Each boot of a toy robot has a narrow gear case; this is its cover. Datum: the boot's middle plane, the floor, and the ankle's axis for distances rearward. The cover meets the case at 2 mm and its inner wall is at 12.

- Gear pins, 2 mm, at height 16, 8, 18 and 28.5 back. They end at 12 mm; the gears end at 1.5, 5 and 9 mm.
- Axle at 40 back, height 16: a 6 mm hub turns in the cover. The wheel's hub begins at 15.7 mm.
- Toe roller, 12 wide, on a 3 mm pin 53 forward, height 7.5.
- Ankle, height 60: a 3 mm pin; the shin rests on a 7 mm sleeve from 20.2 to 21.8 mm.
- Leg link, 15.6 wide, on a 3 mm pin 24 back, height 60.
- The case's 5.4 mm bosses end at 12 mm: 28 forward, height 10.2; 12 and 36 back, height 33.
- Sole bosses at 18.5 mm, height 10: 21 forward and 17 back.

A shove can put 200 N through the link, and so about 100 N on the sleeve. 120,000 a year.

Steel pins and an acetal hub bear directly in this wall, and a child's shoves pass through it, so I use PA6: tough, and good against both when greased. Everything lies along the axles, which suits injection moulding.

The wall is 2 mm, so it ends at 14 and clears the wheel's hub by 1.7 mm. A 1.6 mm rim runs to the joint with the case. Inside, 3.5 mm posts reach to 0.2 mm from each gear, hold its pin and set its end play. Another post holds the roller by its hub, so that its rim runs clear.

Above the gears the wall rises as a tower to the ankle. The sleeve is loaded about 7 mm from the wall: 100 x 7 over 32 mm³ is 22 MPa. The tower's 2 mm wall, 27 mm wide at its foot, could not carry this alone: 100 x 8 over 18 mm³ is 44 MPa, about where moist PA6 yields, and it would lean some 30° by then. But the steel ankle pin runs through this sleeve and the case's. With 0.2 mm of play over 9 mm, and its own flex, it stops both at about 2°, or 0.035. The wall is free over 16 mm, and its faces lie 1 mm from its middle, so at 1200 MPa of stiffness it then bends at 0.035 x 1 / 16 x 1200, or 3 MPa. The pin takes the rest: at most 800 N mm here, and 1200 N mm at the case, whose wall stands 12 mm from its load. Over 2.65 mm³ that is 450 MPa, about where drawn mild steel wire begins to yield, but a round pin folds only at 1.7 times that. So 2 mm is enough. A post beside it guides the link and takes its pin.

The axle's hub runs in a 6.2 mm hole. Three screws go through the plain 2 mm wall, inside 1.5 mm high collars that sit over the case's bosses. Two slotted feet screw down to the sole.

The model, in build123d:

```python
"""Gear cover."""

import math
from build123d import *

WALL = 2.0
DRAFT = 1.0
PIN_DRAFT = 0.7
CORE_DRAFT = 0.6
SEAM = 90
PLAY, PIVOT_PLAY, LEAD_IN = 0.2, 0.1, 0.6  # of a moulded running fit, and of the pivots that keep the robot upright
PILOT_D = 2.1
CLEAR_D = 2.9
BOSS_D = 5.4
HIP_Z = 258
LEG_LENGTH = 200
STRIDE = 8
ANKLE_Z = HIP_Z - LEG_LENGTH * math.cos(math.radians(STRIDE))
MODULE = 0.5
PINION_TEETH = 10
WHEEL_TEETH = (30, 30, 32, 36)
AXLE_Y = 40
AXLE_Z = 16
AXLE_D = 3
IDLER_Y = -53
IDLER_Z = 7.5
IDLER_WIDE = 12
SHAFT_Y = [AXLE_Y - sum(MODULE * (PINION_TEETH + z) / 2 for z in WHEEL_TEETH[k:]) for k in range(5)]  # motor, three pins, axle
GEAR_X = (-5, -1.5, 2, 5.5)
GEAR_PIN_D = 2
CASE_FROM, CASE_SPLIT, CASE_TO, CASE_WALL = -8, 2, 12, 1.6
CASE_SCREWS, CASE_FEET, FOOT_OUT, FOOT_Z = ((-28, 10.2), (12, 33), (36, 33)), (-21, 17), 4.5, 10
LINK_PIN = (-10, 12)
ANKLE_PIN = (3, 70)
SHIN_HALF = 24.4
SLEEVE_D = 7
ANKLE_PLUG, ANKLE_PLUG_AT = (5.8, 8, 13), (8, 42)  # a JST PH wire-to-wire pair; the y of its middle and the z of its foot
LINK_Y = 24
LINK_WIDE = 9.6
Z = Vector(0, 0, 1)
SPOT = {"X": lambda u, v, w: Vector(w, u, v), "Y": lambda u, v, w: Vector(u, w, v), "Z": lambda u, v, w: Vector(u, v, w)}
CUT = Mode.SUBTRACT


def sin(a):
    return math.sin(math.radians(a))


def cos(a):
    return math.cos(math.radians(a))


def tan(a):
    return math.tan(math.radians(a))


def rect(u0, u1, v0, v1, r=0):
    return (u0, v0, r), (u1, v0, r), (u1, v1, r), (u0, v1, r)


def outline(axis, points, w, grow=0.0):
    """A closed wire through corners (u, v) or (u, v, radius) at the level w, moved outward by grow."""
    corners = [Vector(p[0], p[1]) for p in points]
    hand = math.copysign(1, sum(a.cross(b).Z for a, b in zip(corners, corners[1:] + corners[:1])))
    arcs, edges = [], []
    for k, (c, p) in enumerate(zip(corners, points)):
        a, b = (c - corners[k - 1]).normalized(), (corners[(k + 1) % len(corners)] - c).normalized()
        turn = math.atan2(a.cross(b).Z, a.dot(b))
        out = (a + b).normalized().cross(Z) * hand
        c, r = c + out * (grow / math.cos(turn / 2)), p[2] if len(p) > 2 else 0
        way = math.copysign(1, turn * hand)
        r = r and max(r + way * grow, 0.1)
        run = r * math.tan(abs(turn) / 2)
        arcs.append([SPOT[axis](q.X, q.Y, w) for q in (c - a * run, c - out * (way * r * (1 / math.cos(turn / 2) - 1)), c + b * run)])
    for arc, after in zip(arcs, arcs[1:] + arcs[:1]):
        if (arc[2] - arc[0]).length > 1e-5:
            edges.append(Edge.make_three_point_arc(*arc))
        if (after[0] - arc[2]).length > 1e-5:
            edges.append(Edge.make_line(arc[2], after[0]))
    return Wire(edges)


def slab(axis, points, w0, w1, draft=DRAFT, grow=0.0):
    """An outline extruded from w0, where it has its size, to w1; it narrows by the draft (widens, if that is negative)."""
    base = outline(axis, points, w0, grow)
    if not draft:
        return Solid.extrude(Face(base), SPOT[axis](0, 0, w1 - w0))
    return Solid.make_loft([base, outline(axis, points, w1, grow - abs(w1 - w0) * tan(draft))], ruled=True)


def turned(axis, u, v, profile):
    """A profile of (diameter, level) pairs, revolved about the line through (u, v). It is closed over the axis."""
    ends = [(0, profile[0][1])] * bool(profile[0][0]) + list(profile) + [(0, profile[-1][1])] * bool(profile[-1][0])
    spots = [SPOT[axis](u + d / 2 * cos(SEAM), v + d / 2 * sin(SEAM), w) for d, w in ends]
    return Solid.revolve(Face(Wire.make_polygon(spots)), 360, Axis(SPOT[axis](u, v, 0), SPOT[axis](0, 0, 1)))


def post(axis, u, v, d, w0, w1, draft=PIN_DRAFT):
    """A round post or hole of diameter d at w0; it narrows toward w1 by the draft (widens, if that is negative)."""
    return turned(axis, u, v, [(d, w0), (d - 2 * abs(w1 - w0) * tan(draft), w1)])


def stripe(points, width):
    """The outline of a band along a line of points."""
    line = [complex(*p) for p in points]
    ways = [(b - a) / abs(b - a) for a, b in zip(line, line[1:])]
    sides = [1j * (a + b) / (1 + (a * b.conjugate()).real) * width / 2 for a, b in zip(ways[:1] + ways, ways + ways[-1:])]
    return [(p.real, p.imag) for p in [p + s for p, s in zip(line, sides)] + [p - s for p, s in zip(line, sides)][::-1]]


def span(a, b):
    return min(a, b), max(a, b)


CASE_NOSE = IDLER_Y + IDLER_Z + 1.5
CASE_EDGE = (
    (CASE_NOSE, 4.4, 1.8), (AXLE_Y + 11.5, 4.4, 3), (AXLE_Y + 11.5, 26, 6), (AXLE_Y, 40, 4), (-9, 40, 4), (-15, 28, 4), (-20, 16, 2), (CASE_NOSE, 16, 2),
)
CASE_TOWER = ((-4.2, 38), (LINK_Y - 1, 38), (LINK_Y + 8, ANKLE_Z - 3, 2), (LINK_Y + 7.6, ANKLE_Z + 4.5, 5), (-4, ANKLE_Z + 4.5, 3.5))
CASE_EAR = ((IDLER_Y - 3.4, 4.45, 3), (CASE_NOSE + 1, 4.45), (CASE_NOSE + 1, 13), (IDLER_Y - 3.4, 10.8, 3))
CASE_PINS, CLUTCH_HUB_D = ((LINK_Y, ANKLE_Z), (IDLER_Y, IDLER_Z)), 6
CASE_VEE = stripe([(LINK_Y + way * 6.4, ANKLE_Z - (LINK_WIDE / 2 + PLAY + 0.8) / sin(45) + 6.4 * abs(way)) for way in (-1, 0, 1)], CASE_WALL)


def tower_bore(y, d, inner, outer, draft):
    """A hole for one of the ankle's two pins, with a lead-in at its outer mouth."""
    way, wide = math.copysign(1, outer), d + 2 * abs(outer - inner) * tan(draft)
    return turned("X", y, ANKLE_Z, [(d, inner - way), (d, inner + way), (wide, outer - way * LEAD_IN), (wide + 3 * LEAD_IN, outer + way * LEAD_IN / 2)])


def motor_section(x, grow):
    """The flatted round of a 130 motor's can, across X."""
    r, flat = 10 + grow, 7.5 + grow
    y, spot = math.sqrt(r * r - flat * flat), lambda u, v: Vector(x, SHAFT_Y[0] + u, AXLE_Z + v)
    return Wire([
        edge
        for w in (-1, 1) for edge in (
            Edge.make_three_point_arc(spot(w * y, -w * flat), spot(w * r, 0), spot(w * y, w * flat)),
            Edge.make_line(spot(w * y, w * flat), spot(-w * y, w * flat)),
        )
    ])


way = 1

inner = CASE_FROM if way < 0 else CASE_TO
outer, sleeve = inner + way * WALL, way * (SHIN_HALF - WALL - 0.6)
gears = [(y, x - PLAY if way < 0 else x + 6.5 + 0.5 * (k == 2) + PLAY) for k, (y, x) in enumerate(zip(SHAFT_Y[1:4], GEAR_X))]
with BuildPart() as part:
    add(slab("X", CASE_EDGE, CASE_SPLIT, outer, CORE_DRAFT))
    add(slab("X", CASE_EDGE, CASE_SPLIT - way, inner, CORE_DRAFT, -CASE_WALL + 0.05), mode=CUT)
    add([slab("X", CASE_TOWER, inner, outer, 0), slab("X", rect(-3.9, LINK_Y - 1, 39, 40.3), inner, CASE_SPLIT, CORE_DRAFT)])
    add(turned("X", 0, ANKLE_Z, [(SLEEVE_D + 2 * abs(sleeve - outer) * tan(CORE_DRAFT), outer), (SLEEVE_D, sleeve - way * LEAD_IN), (SLEEVE_D - 2 * LEAD_IN, sleeve)]))
    add([slab("X", CASE_EAR, inner, outer, 0), slab("X", rect(CASE_NOSE - 0.3, CASE_NOSE + 1.2, 4.6, 13.2), inner, CASE_SPLIT, CORE_DRAFT)])  # carries the roller's pin
    add([post("X", y, AXLE_Z, 3.5, top, inner + way, -CORE_DRAFT) for y, top in gears])  # space the gears
    add(post("X", IDLER_Y, IDLER_Z, 5.9, inner + way, way * (IDLER_WIDE / 2 + PLAY), CORE_DRAFT))  # holds the roller by its hub, so its rim runs clear
    for y in CASE_FEET:  # slotted feet
        x = outer + way * FOOT_OUT
        add(slab("X", rect(y - 4, y + 4, FOOT_Z, FOOT_Z + WALL), outer - way, x + way * 3, 0))
        add([
            post("Z", x, y, CLEAR_D, FOOT_Z - 1, FOOT_Z + 3, 0),
            slab("Z", rect(*span(x, x + way * 4), y - CLEAR_D / 2, y + CLEAR_D / 2), FOOT_Z - 1, FOOT_Z + 3, 0),
        ], mode=CUT)
    if way < 0:
        add(slab("X", rect(SHAFT_Y[0] - 11.9, SHAFT_Y[0] + 11.9, AXLE_Z - 9.4, AXLE_Z + 9.4, 6), outer + 1, outer - 14, CORE_DRAFT))  # cradle for a 130 motor, 20 x 15
        grips = [span(SHAFT_Y[0] + u * 1.1, SHAFT_Y[0] + u * 2.5) for u in (-1, 1)]  # the motor's leads are pressed in between these
        add([slab("X", rect(*grip, AXLE_Z + 8.5, AXLE_Z + 12), outer + 1, outer - 13.5, CORE_DRAFT) for grip in grips])
        fins = [span(*(ANKLE_PLUG_AT[0] + u * (ANKLE_PLUG[1] / 2 + v) for v in (0.05, 1.5))) for u in (-1, 1)]  # the ankle connector is glued in between these
        add([slab("X", rect(*fin, ANKLE_PLUG_AT[1], ANKLE_PLUG_AT[1] + 7), outer + 1, outer - 5, CORE_DRAFT) for fin in fins])
        add(slab("X", CASE_VEE, inner, CASE_SPLIT, CORE_DRAFT))
        add(Solid.make_loft([motor_section(outer, 0), motor_section(outer - 15, 0.16)], ruled=True), mode=CUT)
        add([
            *(post("X", y, z, 5.9, outer, LINK_PIN[0] - 1.5, CORE_DRAFT) for y, z in CASE_PINS),
            *(post("X", y, z, BOSS_D, CASE_TO, inner - 1, -PIN_DRAFT) for y, z in CASE_SCREWS),
        ])
        add([
            post("X", SHAFT_Y[0], AXLE_Z, 6.1, inner + 1, outer - 1, 0),
            *(post("X", y, z, PILOT_D, CASE_TO + 0.5, inner, CORE_DRAFT) for y, z in CASE_SCREWS),
        ], mode=CUT)
    else:
        add([
            post("X", LINK_Y, ANKLE_Z, 5.9, inner + 1, -CASE_FROM, CORE_DRAFT),
            *(post("X", y, z, BOSS_D + 2.4, inner + 1, inner - 1.5, 0) for y, z in CASE_SCREWS),
        ])
        add([
            turned("X", y, z, [(BOSS_D + 0.3, inner - 2), (BOSS_D + 0.15, inner), (CLEAR_D, inner), (CLEAR_D, outer + 1)]) for y, z in CASE_SCREWS
        ], mode=CUT)
    # seats of the pins, and the axles' bearings
    add([post("X", y, AXLE_Z, GEAR_PIN_D + 0.02, inner + way * 0.1, top - way, -0.5) for y, top in gears], mode=CUT)
    add(post("X", IDLER_Y, IDLER_Z, AXLE_D + 0.1, way * 5, LINK_PIN[way > 0] + way * 0.1, 0), mode=CUT)
    add(tower_bore(0, ANKLE_PIN[0] + PIVOT_PLAY, inner, sleeve, CORE_DRAFT), mode=CUT)
    add(tower_bore(LINK_Y, AXLE_D - 0.05, -way * CASE_FROM, outer if way > 0 else LINK_PIN[0] - 1.5, 0), mode=CUT)
    add(post("X", AXLE_Y, AXLE_Z, (AXLE_D if way < 0 else CLUTCH_HUB_D) + PLAY, inner - way, outer + way, 0), mode=CUT)

result = part.part
```
